Two driven wheels carry a 3.3 kg household robot over floors, carpet and 18 mm door sills. This part is the grip round each wheel. Measures in mm from the wheel's axis and its middle plane.
- The ABS wheel's rim is 17 wide, Ø56 at both edges and Ø57.6 in the middle.
- The floor lies 34 below the axle.
- Walls stand about 1 mm from either side of the rim.
- Load up to 16 N; drive torque 0.2 N m, in peaks 0.6 N m, both ways.
- It must not creep round the rim or walk off it, and must run without thumping on hard floors.
- Water, dust and detergent.
- Presses have one barrel.
- 200,000 a year.

A peak of 0.6 N m pulls with 0.6 / 0.034 = 18 N at the floor, so the tyre has to be fast on its rim. I mould TPE over the finished wheel: it takes on the rim's crown, which keeps it from walking off. The rim is smooth and round, so only the bond keeps the tyre from creeping round it: the TPE must be a grade made to bond to ABS, which ordinary grades don't. The peak is 0.6 / 0.0284 = 21 N at the rim, over some 3000 mm², so the bond bears only 0.007 MPa. No tyre has to be stretched on, but as the presses have one barrel, each wheel has to be laid into a second mould.

The tread has two rows of 20 blocks, 2.6 mm high, whose edges can hook a sill. One row is half a pitch ahead of the other. Each block covers 10.8 of its 18 degrees, so the rows overlap by 1.8 degrees and one of them is always on the floor, which avoids the thump.

The mould parts between the rows. Each half draws its own blocks sideways, and they narrow by 0.6 degrees toward the side. Under the grooves 2.6 mm of TPE remains over the crown. The tyre is as wide as the rim and so keeps the 1 mm to the walls.

CAD program (CadQuery, mm):

```python
"""Tyre. Two rows of blocks, one half a pitch ahead of the other. z runs along the wheel's axis, and the wheel's middle plane lies at z = -9.5."""

import math
import cadquery as cq

AXLE_Z = 34
TYRE_W = 17
TREADS = 20
HUB_R = 28
DRAFT = 0.6


def polar(r, angle, about=(0, 0)):
    return about[0] + r * math.cos(math.radians(angle)), about[1] + r * math.sin(math.radians(angle))


def turned(*profile):
    """The section through corners (r, z), revolved about the z axis."""
    return cq.Workplane("XZ").polyline(profile).close().revolve(360, (0, 0), (0, 1))


WHEEL_Z = (-1 - TYRE_W, -1)
WHEEL_MID = sum(WHEEL_Z) / 2


def wheel_rim():
    """Crowned, so that the tyre can't walk off."""
    return turned((0, WHEEL_Z[0]), (HUB_R, WHEEL_Z[0]), (HUB_R + 0.8, WHEEL_MID), (HUB_R, WHEEL_Z[1]), (0, WHEEL_Z[1]))


step = 360 / TREADS
row_w = TYRE_W / 2


def tread_row():
    """One row of blocks, standing on z = 0 and narrowing upwards, with a block on +x."""
    # The flats between the blocks are sides of a regular polygon
    core_r = (AXLE_Z - 2.6) * math.cos(math.radians(step / 2 - 6)) / math.cos(math.radians(step / 2))
    row = cq.Workplane("XY").polygon(TREADS, 2 * core_r).extrude(row_w, taper=DRAFT)

    # Each block's flanks run on into the core and out past the tread
    (x0, y0), (x1, y1) = polar(AXLE_Z - 2.6, 6), polar(AXLE_Z, 5.4)
    xi, yi = 2 * x0 - x1, 2 * y0 - y1
    xo, yo = 2 * x1 - x0, 2 * y1 - y0
    tread = (
        cq.Workplane("XY")
        .polyline([(xi, -yi), (xo, -yo), (xo, yo), (xi, yi)])
        .close()
        .extrude(row_w, taper=DRAFT)
    )
    for k in range(TREADS):
        row = row.union(tread.rotate((0, 0, 0), (0, 0, 1), k * step))

    # The round tread surface, its seam between two blocks
    top_r = AXLE_Z - row_w * math.tan(math.radians(DRAFT))
    envelope = turned((0, 0), (AXLE_Z, 0), (top_r, row_w), (0, row_w))
    return row.intersect(envelope.rotate((0, 0, 0), (0, 0, 1), step / 2))


row = tread_row()
lower = row.mirror("XY").translate((0, 0, WHEEL_MID))
upper = row.rotate((0, 0, 0), (0, 0, 1), step / 2).translate((0, 0, WHEEL_MID))

result = lower.union(upper).cut(wheel_rim())
```
